The steel lid of a rack battery module is lifted off and lowered by hand over busbars that stay live, at up to 58.4 V, even with the module switched off; an insulating layer has to keep the lid from touching them or a lead that has come loose. Measured from the case's front face, centre line and underside, the live bars and tabs lie 110 to 510 mm back and up to 165 mm to either side, the tabs rising to 145 mm, and a circuit board stands upright with its front face 89 mm back. Ahead of the board the cells' two leads are tied down, 64.5 mm back and 106 mm up, with as much as 70 mm between the tie and the lug on the board. The case's front rail lies against the lid's inner face as far as 28 mm back. The lid's inner face, at 165 mm, is flat and free of screws from 30 to 542 mm back and for 214 mm to either side, but a plastic barrier below it reaches 162.7 mm, and hot gas from a failed cell may pass underneath; 3,000 layers are needed a year.

With the lid in place, about 19 mm of air separates it from the tabs. The layer matters when the lid is tilted during fitting, or when a loose lead springs up. It is therefore stuck to the lid and comes away with it, leaving the cells open for work.

I use self-adhesive polycarbonate film, 0.5 mm thick. Of the 2.3 mm between barrier and lid it leaves 1.8 mm free. The grade is V0, because hot gas may run along its underside.

The sheet is 352.3 × 509.4 mm and lies from 30 to 539.4 mm behind the front face. That covers the live bars and tabs with 11 mm to spare at each side, 80 mm in front and 29 mm behind, and reaches 59 mm ahead of the circuit board. It stays inside the lid's screw-free area, so it needs no holes. A steel-rule die cuts the plain outline, with 2 mm corner radii, in one stroke.

The front 44 mm of the sheet are there for a loose lead. One that comes off the circuit board is still live, and its 70 mm end can swing up from the tie, 59 mm below the lid. It reaches √(70² − 59²) = 38 mm ahead of the tie, to 27 mm behind the front face. A sheet that started 74 mm back, just ahead of the board, would leave 46 mm of the lid's steel open to it, from there to the front rail. The sheet therefore starts 30 mm behind the front face, where the screw-free area begins. Ahead of it the front rail keeps the lead off the lid, and the 2 mm slit between rail and sheet is too narrow for the lug, which is 2 mm thick and comes in aslant.

CAD program (CadQuery, mm):

```python
"""Top insulator, lying flat: x runs across the case and y to the rear.

The origin is in its underside, 22 mm behind the middle. It lies on the case's centre line,
306.7 mm behind the front face and 164.5 mm above the case's underside.
"""

import cadquery as cq

FLANGE = 22
FILM = 0.5
CELL_W = 173.9
CELL_T = 47.8
CELLS = 8
LINER, SIDE_PLAY = 1, 0.75
FOAM_FITTED = 2
LEAD_GUARD = 44  # added at the front only, where a loose lead can swing up to the lid
PITCH = CELL_T + FOAM_FITTED
STACK = CELLS * PITCH + 2 * FILM
CRADLE_X = CELL_W + 1.5 * LINER + SIDE_PLAY
length = 2 * CRADLE_X
width = STACK + 3 * FLANGE + LEAD_GUARD
thickness = FILM

result = (
    cq.Workplane("XY")
    .center(0, -LEAD_GUARD / 2)
    .rect(length, width)
    .extrude(thickness)
    .edges("|Z")
    .fillet(2)
)
```
